A robot's upper arm starts upright at the shoulder and then leans back, and this piece makes the bend. From the shoulder axis (x back, y up), two 9.53 mm cheek plates stand 57.1 mm apart, with countersunk M6 holes at (−24, 112), (24, 112), (−26, 166) and (2, 146). An aluminium tube, 88.9 × 76.2 mm with a 3.18 mm wall, rises backward at 42° from a square end that runs from (41.8, 129.2) to (−17.7, 195.3), its 76.2 mm width flush with the cheeks' outer faces. The joint carries 250 N m, with peaks of 500; a gear case turns between the cheeks within 60 mm of the axis in front and 95 mm behind and above. Make 40 a year, for outdoor use.

Forty a year don't pay for a casting pattern and its machining, so the knee is milled from 6061. Its body fills the 57.1 mm between the cheeks, with four M6 threads on each side.

A spigot, 35 mm long, enters the tube with 0.4 mm a side for epoxy, which takes up the scatter of an extruded bore. Six M4 threads a side lock it. If the bond failed, the worst screw would carry about 1 kN at 250 N m.

A cutter's radius at the root of the spigot would hold the tube off its seat, so two 10.4 mm relief holes clear those corners. The spigot's end has a 1 mm lead-in, and two 25 mm bores lighten it.

The underside lies 99 mm from the axis, above the gear case. An 8 mm web runs down between the cheeks' front edges and stops 63 mm from the axis.

The model, in OpenSCAD:

```openscad
// Knee. The origin is the elbow's axis, 258 behind the shoulder's and 457 above it; x runs toward the tube's lower side, y up along the tube, z to the left.

$fn = 96;
eps = 0.01;

PLATE = 9.53;
ELBOW_BACK = 258;  // from the shoulder
ELBOW_UP = 457;
UPPER_ARM_ANGLE = 42;
KNEE_AT = -380;
UPPER_TUBE = [88.9, 76.2, 3.18];
TUBE_FRONT = 10;
ARM_HALF = UPPER_TUBE[1] / 2;
TUBE_BACK = TUBE_FRONT + UPPER_TUBE[0];
CHEEK_IN = ARM_HALF - PLATE;
KNEE_HALF = 42;
SPIGOT_LEAD = 1;
BOND_GAP = 0.4;  // a side, round a spigot: it takes up the scatter of an extruded bore, and is filled with epoxy

// A point of the elbow's frame, seen from the shoulder
function on_shoulder(x, y) = let (a = UPPER_ARM_ANGLE - 90)
    [ELBOW_BACK + x * cos(a) - y * sin(a), ELBOW_UP + x * sin(a) + y * cos(a)];

// Places children drawn in the shoulder's frame
module from_shoulder() {
    rotate(90 - UPPER_ARM_ANGLE) translate([-ELBOW_BACK, -ELBOW_UP]) children();
}

// Plain holes down from a level; one at a metric thread's diameter is tapped.
module holes(level, points, d, depth) {
    for (p = points)
        translate([p[0], p[1], level - depth]) cylinder(d = d, h = depth + eps);
}

KNEE_SCREWS = [[-24, 112], [24, 112], [-26, 166], [2, 146]];
SEAM = [for (n = [TUBE_BACK, TUBE_FRONT]) on_shoulder(n, KNEE_AT)];
KNEE_TOP = [SEAM[0], SEAM[1], [-KNEE_HALF, SEAM[1][1] - (KNEE_HALF + SEAM[1][0]) * tan(UPPER_ARM_ANGLE)]];
TUBE_FIT = UPPER_TUBE[2] + BOND_GAP;
TUBE_INSIDE = [TUBE_FRONT + TUBE_FIT, TUBE_BACK - TUBE_FIT];
SPIGOT_WIDTH = TUBE_INSIDE[1] - TUBE_INSIDE[0];
SPIGOT_HALF = ARM_HALF - TUBE_FIT;
TUBE_MIDDLE = TUBE_FRONT + UPPER_TUBE[0] / 2;
KNEE_ROWS = [for (u = [-371, -354], k = [-1, 0, 1]) [TUBE_MIDDLE + 29 * k, u]];
KNEE_SPIGOT = -345;

web = [[-KNEE_HALF, 47], [-34, 53], [-34, 99], [SEAM[0][0], 99]];
WEB_FILLET = 9;

module knee_web() {
    linear_extrude(2 * CHEEK_IN, center = true) {
        from_shoulder()
            offset(r = -WEB_FILLET) offset(delta = WEB_FILLET)
                polygon(concat(web, KNEE_TOP));
        // roots the spigot in the web
        translate([TUBE_INSIDE[0], KNEE_AT - eps]) square([SPIGOT_WIDTH, 2 * eps]);
    }
}

// The spigot, its end chamfered
module spigot() {
    length = KNEE_SPIGOT - KNEE_AT;
    hull() {
        translate([TUBE_INSIDE[0], KNEE_AT, -SPIGOT_HALF])
            cube([SPIGOT_WIDTH, length - SPIGOT_LEAD, 2 * SPIGOT_HALF]);
        translate([TUBE_INSIDE[0] + SPIGOT_LEAD, KNEE_AT, SPIGOT_LEAD - SPIGOT_HALF])
            cube([SPIGOT_WIDTH - 2 * SPIGOT_LEAD, length, 2 * (SPIGOT_HALF - SPIGOT_LEAD)]);
    }
}

difference() {
    union() {
        knee_web();
        spigot();
    }

    // clears the shoulder for the tube's end
    for (n = TUBE_INSIDE)
        translate([n, KNEE_AT + 5.2, 0]) cylinder(d = 10.4, h = 2 * ARM_HALF, center = true);

    for (n = [-15, 15])
        translate([TUBE_MIDDLE + n, KNEE_SPIGOT + eps, 0])
            rotate([90, 0, 0]) cylinder(d = 25, h = KNEE_SPIGOT - KNEE_AT + 8 + eps);

    for (side = [0, 1]) mirror([0, 0, side]) {
        from_shoulder() holes(CHEEK_IN, KNEE_SCREWS, 6, 16);
        holes(SPIGOT_HALF, KNEE_ROWS, 4, 12);
    }
}
```
